This end plate fixes a servo motor to its machine and holds the front bearing. The machine side needs a 60 j6 pilot, 2.5 mm high, and four M5 screws on a 75 mm circle, within 70 mm square. Measured rearward from the mounting face, the housing starts at 8 with a 61 mm bore, 8 deep, and, seen from the front, M3 threads at (30, 18), (-18, 30), (-30, -18) and (18, -30); their screws enter from the front and must lie below the face. A 58 × 1.5 O-ring seals that bore. The 35 × 11 bearing starts at 7, behind a bevelled 1.5 mm circlip and a 35 × 7 shaft seal that starts at -1.8. A 31.5 mm rotor must pass through from the front. Winding resin begins at 16, or at 20.5 inside 42 mm diameter. Loads are 394 N radial, 140 N axial and 5.4 N m. Make 10,000 a year.

Ten thousand a year justifies a die, so I cast it in A380 and turn the fits on both sides. Recesses from front and rear leave a 4 mm web between the bearing hub and the rim.

The hub is 41 mm outside and the seat 35.02 mm, which leaves about 3 mm of wall and room for retaining compound. Behind the bearing the bore narrows to 32 mm. That supports the outer ring and still passes the rotor with 0.25 mm all round. The circlip groove has a 15 degree flank, so the ring wedges the bearing against this shoulder.

A 60.98 mm spigot, 7.5 mm long, centres the housing. Its groove leaves 1.2 mm for the 1.5 mm O-ring, a squeeze of 20 %.

Four notches, 4.8 mm deep, sink the 3 mm screw heads 1.8 mm below the face and leave 3.2 mm of metal under them.

CAD program (CadQuery, mm):

```python
"""Front flange. The mounting face is z = 0, and the motor lies behind it, at -z."""

import math
import cadquery as cq

FLANGE, FLANGE_T, FLANGE_R, FLANGE_EDGE, EAR_EDGE, FLANGE_DRAFT = 70, 8, 4, 0.5, 0.4, 1
MOUNT_CIRCLE, MOUNT_HOLE = 75, 5.8
PILOT_D, PILOT_H = 60, 2.5
PILOT_RECESS_D, HUB_D, HUB_H = 54, 41, 2
NOTCH_AT, NOTCH_W, NOTCH_IN, NOTCH_DEEP = 17, 11.5, 8.3, 4.8
RECESS_FLOOR, FRONT_WALL = -2, 4
CORE_DRAFT = 3
LEAD_IN = 0.5
BAND_HALF = 22
SPIGOT_D = 61
FRONT_SPIGOT_L = 7.5
SPIGOT_ID = 55
SPIGOT_PLAY = 0.02
SPIGOT_GROOVE_D, SPIGOT_GROOVE_W, SPIGOT_GROOVE_AT = 58.6, 2, 2  # for an O-ring 58 x 1.5
SHOULDER_D, SHOULDER_T, SHOULDER_LEAD = 32, 2, 0.3  # the rotor passes this shoulder
RIB_NEAR, RIB_FAR = 18, 30  # the M3 holes' distances from the two centre lines
FLANGE_SCREWS = [(RIB_FAR, RIB_NEAR), (-RIB_NEAR, RIB_FAR), (-RIB_FAR, -RIB_NEAR), (RIB_NEAR, -RIB_FAR)]
CLEAR = {2.5: 2.9, 3: 3.4}
FRONT_BEARING = (15, 35, 11, 21.4)
FRONT_BEARING_AT = -7
FRONT_BEARING_END = FRONT_BEARING_AT - FRONT_BEARING[2]
HUB_END = FRONT_BEARING_END - SHOULDER_T
FRONT_SEAT_D = FRONT_BEARING[1] + 0.02  # with room for the retaining compound
BORE_CLIP_T = 1.5
CLIP_BEVEL = 15
CLIP_GROOVE_D = 37.8
CLIP_PLAY = 0.1


def slope(degrees):
    return math.tan(math.radians(degrees))


def turned(points):
    """A solid of revolution about z, from (radius, z) corners."""
    return cq.Workplane("XZ").polyline(points).close().revolve(360, (0, 0, 0), (0, 1, 0))


def rounded_square(size, radius):
    return cq.Sketch().rect(size, size).vertices().fillet(radius)


def flange_body():
    """The flange with its pilot, spigot and solid hub."""
    lean, floor = slope(CORE_DRAFT), RECESS_FLOOR - FRONT_WALL
    pilot, spigot, tip = PILOT_D / 2, (SPIGOT_D - SPIGOT_PLAY) / 2, -FLANGE_T - FRONT_SPIGOT_L
    body = (
        cq.Workplane("XY", origin=(0, 0, -FLANGE_T))
        .placeSketch(rounded_square(FLANGE, FLANGE_R))
        .extrude(FLANGE_T, taper=FLANGE_DRAFT)
        .faces(">Z").edges().chamfer(FLANGE_EDGE)
    )
    notch = (  # notches for the heads of the flange screws
        cq.Workplane("XY", origin=(0, 0, -NOTCH_DEEP))
        .center(FLANGE / 2, NOTCH_AT)
        .slot2D(2 * NOTCH_IN, NOTCH_W)
        .extrude(NOTCH_DEEP + 1, taper=-CORE_DRAFT)
    )
    for i in range(4):
        body = body.cut(notch.rotate((0, 0, 0), (0, 0, 1), 90 * i))
    body = body.union(turned([
        (0, HUB_H), (HUB_D / 2 + 2, HUB_H), (HUB_D / 2 + 2, PILOT_H),
        (pilot - LEAD_IN, PILOT_H), (pilot, PILOT_H - LEAD_IN), (pilot, 0),
        (spigot, -FLANGE_T), (spigot, tip + LEAD_IN), (spigot - LEAD_IN, tip),
        (HUB_D / 2 + 2, tip), (HUB_D / 2 + 2, HUB_END), (0, HUB_END),
    ]))
    for start, end, outer, bottom in (  # recesses on both sides of the wall
        (RECESS_FLOOR, PILOT_H + 1, PILOT_RECESS_D / 2, "<Z"),
        (floor, HUB_END, SPIGOT_ID / 2, ">Z"),
    ):
        spread = abs(end - start) * lean
        recess = turned([(HUB_D / 2, end), (HUB_D / 2 + spread, start), (outer, start), (outer + spread, end)])
        body = body.cut(recess.faces(bottom).edges().fillet(1))
    return body


seat, groove, clip, under = FRONT_SEAT_D / 2, CLIP_GROOVE_D / 2, FRONT_BEARING_AT + BORE_CLIP_T, FRONT_BEARING_AT - 2 * CLIP_PLAY

# the ears' rear edges are broken
rear = cq.Workplane("XY", origin=(0, 0, -FLANGE_T))
ear_edges = (
    rear.rarray(FLANGE, FLANGE, 2, 2)
    .rect(FLANGE - 2 * BAND_HALF, FLANGE - 2 * BAND_HALF)
    .extrude(EAR_EDGE)
    .cut(
        cq.Workplane("XY", origin=(0, 0, -FLANGE_T))
        .placeSketch(rounded_square(FLANGE - 2 * EAR_EDGE, FLANGE_R - EAR_EDGE))
        .extrude(2 * EAR_EDGE, taper=-45)
    )
)

bore = turned([
    (0, HUB_H), (seat + LEAD_IN, HUB_H), (seat, HUB_H - 2 * LEAD_IN),
    (seat, clip), (groove, clip - (groove - seat) * slope(CLIP_BEVEL)), (groove, under), (seat, under),
    (seat, FRONT_BEARING_END), (SHOULDER_D / 2 + SHOULDER_LEAD, FRONT_BEARING_END),
    (SHOULDER_D / 2, FRONT_BEARING_END - 2 * LEAD_IN), (SHOULDER_D / 2, HUB_END), (0, HUB_END),
])

spigot_groove = (
    cq.Workplane("XY", origin=(0, 0, -FLANGE_T - SPIGOT_GROOVE_AT))
    .circle(SPIGOT_D / 2)
    .circle(SPIGOT_GROOVE_D / 2)
    .extrude(SPIGOT_GROOVE_W / 2, both=True)
)

result = (
    flange_body()
    .cut(ear_edges)
    .cut(bore)
    .cut(spigot_groove)
    .copyWorkplane(cq.Workplane("XY"))
    .pushPoints(FLANGE_SCREWS)
    .hole(CLEAR[3])
    .copyWorkplane(cq.Workplane(cq.Plane((0, 0, -FLANGE_T), (1, 0, 0), (0, 0, -1))))
    .polarArray(MOUNT_CIRCLE / 2, 45, 360, 4)
    .cskHole(MOUNT_HOLE, MOUNT_HOLE + 2 * LEAD_IN, 90)
)
```
